Design the bracket by which a drone's plastic payload tank hangs from its landing gear, one at each of four corners. The tank's side is a vertical flat with two M4 threaded inserts, 30 mm apart on a level line. The landing gear offers a downward-facing seat 6 mm above that line, with a vertical M5 thread whose axis is 12 mm out from the tank's side, midway between the inserts; the screw comes from below. The tank is a soft moulding, and its inserts may stray by about a millimetre. Full tank, battery and dispenser weigh 25 kg. In a landing at three times that weight two brackets may take it all, or 370 N each. Yearly need: 240, used outdoors.

I make a small T-shaped lug, profiled from 6061-T6 flat bar on a mill and faced to 12 mm. Its top is then 6 mm above the screw line and meets the seat.

The base is 42 mm long and 4 mm thick, and spreads the load along the soft wall. A 16 mm wide tongue reaches out to the M5 screw and ends in a full radius around it. At the wall, 370 N on a 12 mm lever gives 4.4 N m, and the 16 x 12 mm section sees 12 MPa. The thin base sees more. It pries on its edge, 6 mm from the screw line, so each M4 screw pulls with at least 370 N; 7 mm from the tongue, that bends the 12 x 4 mm section to about 80 MPa. 6061-T6 yields at about 275 MPa. The metal is safe, so the inserts in the plastic are the part to test.

The holes deal with the moulding's scatter: 5 mm for the M4 screws and 8 mm for the M5, which can shift 1.5 mm any way under a heavy washer. Radii of 3.5 mm join tongue and base.

The part in FreeCAD (millimetres):

```python
"""Hopper lug. x runs out from the hopper's side."""

import FreeCAD as App
import Part
from FreeCAD import Vector
import math

HANGER_X = 148
HOPPER_HALF_W = 136
LUG_T, LUG_BASE, LUG_L, LUG_W, LUG_SCREW_Y, LUG_SCREW_HOLE, LUG_HOLE = 12, 4, 42, 16, (-15, 15), 5, 8  # the wide holes take up the moulding's scatter
X = Vector(1, 0, 0)

reach = HANGER_X - HOPPER_HALF_W
fillet = 3.5
z = -LUG_T / 2
half_l, half_w = LUG_L / 2, LUG_W / 2
mid = fillet * (1 - math.sqrt(0.5))  # from the corner's sides to the middle of its fillet

p1 = Vector(0, -half_l, z)
p2 = Vector(LUG_BASE, -half_l, z)
p3 = Vector(LUG_BASE, -half_w - fillet, z)
p4 = Vector(LUG_BASE + fillet, -half_w, z)
p5 = Vector(reach, -half_w, z)
p6 = Vector(reach, half_w, z)
p7 = Vector(LUG_BASE + fillet, half_w, z)
p8 = Vector(LUG_BASE, half_w + fillet, z)
p9 = Vector(LUG_BASE, half_l, z)
p10 = Vector(0, half_l, z)

plan = Part.Wire([
    Part.LineSegment(p1, p2).toShape(),
    Part.LineSegment(p2, p3).toShape(),
    Part.Arc(p3, Vector(LUG_BASE + mid, -half_w - mid, z), p4).toShape(),
    Part.LineSegment(p4, p5).toShape(),
    Part.Arc(p5, Vector(reach + half_w, 0, z), p6).toShape(),
    Part.LineSegment(p6, p7).toShape(),
    Part.Arc(p7, Vector(LUG_BASE + mid, half_w + mid, z), p8).toShape(),
    Part.LineSegment(p8, p9).toShape(),
    Part.LineSegment(p9, p10).toShape(),
    Part.LineSegment(p10, p1).toShape(),
])
lug = Part.Face(plan).extrude(Vector(0, 0, LUG_T))

lug = lug.cut(Part.makeCylinder(LUG_HOLE / 2, LUG_T + 2, Vector(reach, 0, z - 1)))
for y in LUG_SCREW_Y:
    lug = lug.cut(Part.makeCylinder(LUG_SCREW_HOLE / 2, LUG_BASE + 2, Vector(-1, y, 0), X))

result = lug
Part.show(result)
```
